- Joins a robot's shoulder casting to its upper arm, so that the arm can be taken off from outside.
- Datum: end face of the casting's round branch, on its axis.
- Branch: pilot bore Ø56.04; eight M8 threads on Ø80, the first at 22.5°; a 6 mm dowel stands out on the same circle at 180°.
- Arm fitting: slides over the part with a bore of Ø136.12, from 1 to 17 mm out. Sixteen countersunk M6 × 16 screws enter radially at 9 mm, 22.5° apart from 11.25°, but the two beside 0° stand at ±7.25°. Their tips reach 9.8 mm into the part.
- Cables pass along the axis in a bush that needs a Ø32 bore.
- Peak bending 1,500 N m, in either direction.
- 120 a year; inside the arm, dry.

The fitting has to slide off without anyone reaching inside, so two sets of screws are needed: axial ones that stay with the casting, and radial ones that free the arm.

Under 1,500 N m the worst radial screw takes 2 × 1,500 / (16 × 0.068) = 2.8 kN on 9.8 mm of thread. These threads are also undone at every service, so I choose 7075-T6 over a softer alloy. It is turned from bar, then drilled and tapped.

The shape is a cup, Ø136 outside and 17 mm high. Its 8 mm floor is clamped by the eight M8 screws, each pulled by at most 4 × 1,500 / (8 × 0.08) = 9.4 kN. Their 8 mm heads end 1 mm below the rim. The Ø94.6 recess just clears them and leaves a rim over 20 mm thick for the radial threads.

A 4 mm pilot, Ø56, centres the hub. The dowel hole sets its angle.

CAD program (build123d, mm):

```python
"""Arm root link hub."""

from dataclasses import dataclass
from functools import cache
from math import cos, hypot, radians, sin
from build123d import *

PITCH = {3: 0.5, 4: 0.7, 5: 0.8, 6: 1, 8: 1.25, 10: 1.5, 12: 1.75}
CLEAR = {3: 3.4, 4: 4.5, 5: 5.5, 6: 6.6, 8: 9, 10: 11, 12: 13.5}
CAP_HEAD = {3: 5.5, 4: 7, 5: 8.5, 6: 10, 8: 13, 10: 16, 12: 18}  # ISO 4762
DOWEL_SLIP = 6.03
EDGE = 0.5  # lead-in of turned pieces
BOARD_T = 1.6  # thickness of a circuit board
WINDING_GAP = 3  # between a reducer's back and the motor's end winding
GAP = 1
BAND_T = 1.5
HUB_INDEX = 4  # two radial screws of a hub stand so many degrees nearer its x, so that it fits one way only
END_PLATE_T = 4
END_PLATE_PILOT = 2
END_PLATE_SCREWS = (50, 145, -145, -50)
STANDOFF = 5


@dataclass(frozen=True)
class Size:
    """One size of joint. z runs along its axis toward the output, from the reducer's seat."""
    name: str
    neck: float
    barrel: float
    wall: float
    cap: float  # mean depth of the cap
    rim: float  # width of the flange under the cap
    cap_screw: int
    blend: float
    step: float  # length of the neck
    gear: tuple  # frame size, ratio; N m rated at 2000 rpm, at the peak, and permitted as a mean load at low speed
    gear_grams: tuple
    flange: tuple  # diameter, thickness, bolt circle, screw, its length, screws
    body: tuple  # diameter, depth, diameter of the nose that holds the output's seal
    output: tuple  # diameter, height, bolt circle, screws, thread, their length
    wave: tuple  # input shaft: bore, diameter, pilot, end z, bolt circle, screw, its length
    motor: tuple  # diameter, stack, end winding, stator bore, rotor bore, bare rim, slots
    motor_rating: tuple  # N m, grams of stator and rotor
    winding: str
    case: tuple  # diameter, flange thickness, seat ring of the housing
    bearing: tuple  # name, bore, diameter, width
    shaft_bore: float
    tube: tuple  # diameter, bore
    tube_bearing: tuple  # name, bore, diameter, width
    brake: tuple  # diameter, length, bolt circle, screw, its length, N m, grams
    hub: tuple  # diameter, web, radial screws, thread, their length
    board: tuple  # name, diameter, hole, circle of the standoffs
    core: float  # a power lead with its insulation

    gap = property(lambda s: s.flange[1] + s.flange[3] + 1.5)  # the middle of the joint gap
    bulge = property(lambda s: (s.barrel - s.neck) / 2)
    seat = property(lambda s: -s.case[1])
    hub_start = property(lambda s: s.gap + GAP / 2)
    hub_end = property(lambda s: s.output[1] + s.hub[1])
    hub_l = property(lambda s: s.hub_end - s.hub_start)
    stack_front = property(lambda s: -s.body[1] - WINDING_GAP - s.motor[2])
    stack_rear = property(lambda s: s.stack_front - s.motor[1])
    end_wall = property(lambda s: s.stack_rear - s.motor[2] - 5)
    case_rear = property(lambda s: s.end_wall - s.bearing[3] - 3)
    brake_rear = property(lambda s: s.case_rear - s.brake[1])
    ring_face = property(lambda s: s.brake_rear - 8)
    reader = property(lambda s: s.ring_face - 1)
    plate_face = property(lambda s: s.reader - BOARD_T)
    skirt_end = property(lambda s: s.plate_face - END_PLATE_PILOT)
    plate_back = property(lambda s: s.skirt_end - END_PLATE_T)
    drive_board = property(lambda s: s.plate_back - STANDOFF)
    tube_bearing_rear = property(lambda s: s.plate_face - 0.5 - s.tube_bearing[3])
    slim = property(lambda s: min(s.motor[0] / 2 + 4, s.case[0] / 2 - 1))  # the case's radius behind the reducer
    skirt = property(lambda s: s.brake[0] + 1)  # its bore round the brake
    lead_hole = property(lambda s: round(2.3 * s.core))
    lead_z = property(lambda s: s.end_wall + s.lead_hole / 2 + 0.5)
    flats = property(lambda s: round(0.6 * s.bearing[1] + 0.4 * s.shaft_bore, 1))  # across the rotor shaft, in the brake's hub
    flange_holes = property(lambda s: ring(s.flange[2] / 2, s.flange[5]))
    plate_holes = property(lambda s: [ring(s.slim - 3, 1, a)[0] for a in END_PLATE_SCREWS])
    reader_holes = property(lambda s: ring(s.bearing[1] / 2 + 12, 3, 60))
    output_dowel = property(lambda s: (-s.output[2] / 2, 0))
    cap_holes = property(lambda s: ring(s.barrel / 2 - s.cap_screw - 3.5, 4, 45))


LARGE_BOARD = ("Large", 112, 34, 90)
LARGE = Size("Large", 188, 206, 6, 46, 16, 4, 8, 24, (50, 160, 688, 1534, 1096), (7570, 1740, 800), (180, 15, 171, 5, 30, 30), (156, 49, 142), (122, 30, 92, 14, 8, 20), (46, 55, 64, -60, 55, 4, 12),
             (135, 35, 6, 108, 93, 2.8, 24), (9.5, 1400, 630), "parallel winding, 59 A, 2600 rpm", (160, 5, 14), ("6809", 45, 58, 7), 39, (37, 32), ("6707", 35, 44, 5),
             (130, 16, 118, 4, 25, 10, 1020), (172, 8, 12, 6, 16), LARGE_BOARD, 3.8)


@dataclass(frozen=True)
class Socket:
    """The end of a link, which takes a hub as a branch does and so comes off from outside"""
    neck: float
    hub: tuple  # diameter, web, radial screws, thread, their length
    hub_l: float

    floor = property(lambda s: GAP + s.hub_l)


@dataclass(frozen=True)
class Housing:
    """A T housing: its barrel takes a joint, its branch (along +x) the next joint's hub or the hub of a link."""
    name: str
    size: Size
    drop: float  # joint gap to the branch's axis
    length: float  # joint gap to the top of the cap
    branch: float
    reach: float  # barrel's axis to the branch's end
    bolts: tuple = ()  # for a link's hub: circle, screw, its length, pilot, end wall
    socket: Socket = None

    axis = property(lambda h: h.size.gap - h.drop)
    seam = property(lambda h: h.size.gap - h.length + h.size.cap)


UPPER_ROOT = Housing("Arm root", LARGE, 78, 216, 152, 114, (80, 8, 20, 56, 12), Socket(152, (136, 8, 16, 6, 16), 16))
DOWN = (Align.CENTER, Align.CENTER, Align.MAX)


def ring(radius, count, start=0):
    return [(radius * cos(radians(start + 360 * k / count)), radius * sin(radians(start + 360 * k / count))) for k in range(count)]


def on(plane, points):
    """Places on a face whose normal points out of the metal."""
    return [plane.location * Pos(*p) for p in points]


def level(z, down=False):
    return Plane((0, 0, z), x_dir=(1, 0, 0), z_dir=(0, 0, -1 if down else 1))


def under(z, points):
    """Places (x, y) on a face that looks down."""
    return on(level(z, True), [(x, -y) for x, y in points])


def radial(radius, z, count, start=0):
    return [Rot(0, 0, start + 360 * k / count) * Pos(radius, 0, z) * Rot(0, 90, 0) for k in range(count)]


def drill(places, d, depth):
    with Locations(*places):
        Cylinder(d / 2, depth, align=DOWN, mode=Mode.SUBTRACT)


def tap(places, d, engaged):
    """A blind thread for a screw that goes in so far, with its core hole."""
    drill(places, d, engaged + 1.6 * PITCH[d])
    drill(places, d - PITCH[d], engaged + 3.3 * PITCH[d])


def turn_at(points, k):
    """Positive where the outline turns left."""
    (ax, ay), (bx, by), (cx, cy) = (points[i % len(points)][:2] for i in (k - 1, k, k + 1))
    return ((bx - ax) * (cy - by) - (by - ay) * (cx - bx)) / hypot(bx - ax, by - ay) / hypot(cx - bx, cy - by)


def outline(points, plane=Plane.XY, edge=0):
    """A face through (u, v) or (u, v, corner radius); edge breaks its square outer corners."""
    sense = 1 if sum(a[0] * b[1] - a[1] * b[0] for a, b in zip(points, [*points[1:], points[0]])) > 0 else -1
    with BuildSketch() as sketch:
        Polygon(*[p[:2] for p in points[::sense]], align=None)
        for k, p in enumerate(points):
            corner = sketch.vertices().sort_by_distance((*p[:2], 0))[0]
            if len(p) > 2 and p[2]:
                fillet(corner, p[2])
            elif edge and len(p) == 2 and p[0] and sense * turn_at(points, k) > 0.9:
                chamfer(corner, edge)
    return plane * sketch.sketch


def half_section(points, edge=EDGE):
    """Half of a turned piece, as (radius, z)."""
    return outline(points, Plane.XZ, edge)


def hub_holes(size, radius, z):
    first, *between, last = radial(radius, z, size.hub[2], 180 / size.hub[2])
    return [Rot(0, 0, -HUB_INDEX) * first, *between, Rot(0, 0, HUB_INDEX) * last]


def tap_hub(size, z):
    outer = size.hub[0] / 2
    tap(hub_holes(size, outer, z), size.hub[3], size.hub[4] + 0.3 - (size.neck / 2 - BAND_T - outer))


@cache
def make_link_hub(h):
    """Screwed to a branch's end, on a pilot and a dowel. The link slides over it, and lays its screws bare when it comes off"""
    (circle, screw, _, pilot, _), s = h.bolts, h.socket
    bore, outer, cup, web = h.size.tube[1] / 2, s.hub[0] / 2, circle / 2 + CAP_HEAD[screw] / 2 + 0.8, s.hub[1]
    with BuildPart() as hub:
        revolve(half_section([(bore, -4), (pilot / 2, -4), (pilot / 2, 0), (outer, 0), (outer, s.floor), (cup, s.floor), (cup, web), (bore, web)]), Axis.Z)
        drill(under(0, ring(circle / 2, 8, 22.5)), CLEAR[screw], web)
        drill(under(0, [(-circle / 2, 0)]), DOWEL_SLIP, web)
        tap_hub(s, GAP + s.hub_l / 2)
    return hub.part


result = make_link_hub(UPPER_ROOT)
```
